- Keeps water out between a servo motor's flat rear bracket and its encoder cover, to IP67.
- Datum: the motor's axis, with x and y through the middles of the 80 mm square sides.
- The gap is 1 mm, held by four round stops of 5.6 mm on the cover, at (22, 35.5) and its quarter turns.
- The cover's rim is 3 mm wide along the flats, from about 37 to 40 mm.
- Four screw heads, 7 mm across, stand on the bracket outside the seal at (-22, 35.5) and quarter turns.
- Inside, two spring feet 7 mm wide lie on the bracket along y and end 35 mm from the axis.
- The encoder is already on the bracket when the seal is laid. Its body is 58 mm across, and two arms of its spring, 7 mm wide, reach 32.2 mm from the axis along x. The screw heads under these arms are 2.35 mm above the bracket.
- The cover's screws are small, so the seal must be soft.
- Up to about 90 °C. 50,000 a year.

Small screws and a plastic rim cannot squeeze solid rubber evenly. Closed-cell silicone sponge is soft, passes no water and bears the heat. At 1.5 mm thick it is squeezed by a third when the cover meets its stops.

A steel-rule die cuts the sheet, so any outline costs the same. The outer edge runs along the flats at 40 mm. It steps in round the stops with at least 0.3 mm of room, so that sponge never gets under them, and passes inside the screw heads with 0.8 mm or more.

The opening is 59 mm wide along x and reaches out to 35.7 mm along y, past the ends of the spring feet. The band that remains is about 4 mm wide at its narrowest, which covers the rim and is still easy to handle.

The opening passes the encoder's body with 0.5 mm of room on each side, but the two arms along x span 64.4 mm, 5.4 mm more than the opening. So the sheet can't go straight down. It is slipped under one arm and pushed about 3 mm on toward the axis, which lets its other side down past the other arm. Then it is centred, and lies 0.85 mm clear of the screw heads under the arms.

The model, in OpenSCAD:

```openscad
// Cover gasket.

$fn = 96;

SIDE = 80;
HALF = SIDE / 2;
FLUTE_WALL = 26;
LOBE_ALONG = 22;
LEG_W = 7;
FOOT_R = 32;
LEG_END = 3;
GASKET_T = 1.5;
GASKET_BORE_D = 59;
GASKET_PLAY = 0.2;
LEDGE = 31.2;
NOTCH_EDGE = 17.5;
EAR_PAD_D = 5.6;

// A corner (x, y, radius), turned about the axis.
function turned(corner, angle) = [
    corner[0] * cos(angle) - corner[1] * sin(angle),
    corner[0] * sin(angle) + corner[1] * cos(angle),
    corner[2]
];

// Four sides, given as the top one, joined anticlockwise.
function all_round(side) = [for (k = [0:3], corner = side) turned(corner, 90 * k)];

function slope(angle, length = 1) = length * tan(angle);

function xy(corner) = [corner[0], corner[1]];
function unit(v) = v / norm(v);

// The points of the arc that rounds a corner, tangent to both of its sides.
function bend(before, corner, after) =
    let (
        p = xy(corner),
        radius = corner[2],
        a = unit(xy(before) - p),
        b = unit(xy(after) - p),
        half = acos(a * b) / 2,
        centre = p + unit(a + b) * radius / sin(half),
        first = p + a * radius / tan(half) - centre,
        start = atan2(first[1], first[0]),
        sweep = (a[1] * b[0] - a[0] * b[1] > 0 ? 1 : -1) * (180 - 2 * half),
        steps = max(2, ceil($fn * abs(sweep) / 360))
    )
    [for (i = [0:steps])
        let (angle = start + sweep * i / steps)
        centre + radius * [cos(angle), sin(angle)]];

// A face through corners (x, y, radius): straight runs and tangent arcs.
module outline(corners) {
    n = len(corners);
    polygon([
        for (i = [0:n - 1])
            each bend(corners[(i + n - 1) % n], corners[i], corners[(i + 1) % n])
    ]);
}

EAR_STOP_ROOM = EAR_PAD_D / 2 + 2 * GASKET_PLAY;
COVER_GASKET_CORNERS = all_round([
    [FLUTE_WALL - 1, LEDGE + 1.2, 0.5],
    [LOBE_ALONG - EAR_STOP_ROOM, LEDGE + 1.2, 2],
    [LOBE_ALONG - EAR_STOP_ROOM, HALF, 0.5],
    [-NOTCH_EDGE, HALF, 0.5],
    [-NOTCH_EDGE, LEDGE, 3.5],
    [-FLUTE_WALL, LEDGE, 0.5]
]);
COVER_GASKET_OPENING = [
    for (angle = [0, 180], corner = [
        [GASKET_BORE_D / 2, slope(180 / 8, GASKET_BORE_D / 2), 12],
        [LEG_W, FOOT_R + LEG_END + 0.7, 4],
        [-LEG_W, FOOT_R + LEG_END + 0.7, 4],
        [-GASKET_BORE_D / 2, slope(180 / 8, GASKET_BORE_D / 2), 12]
    ]) turned(corner, angle)
];

linear_extrude(height = GASKET_T)
    difference() {
        outline(COVER_GASKET_CORNERS);
        outline(COVER_GASKET_OPENING);
    }
```
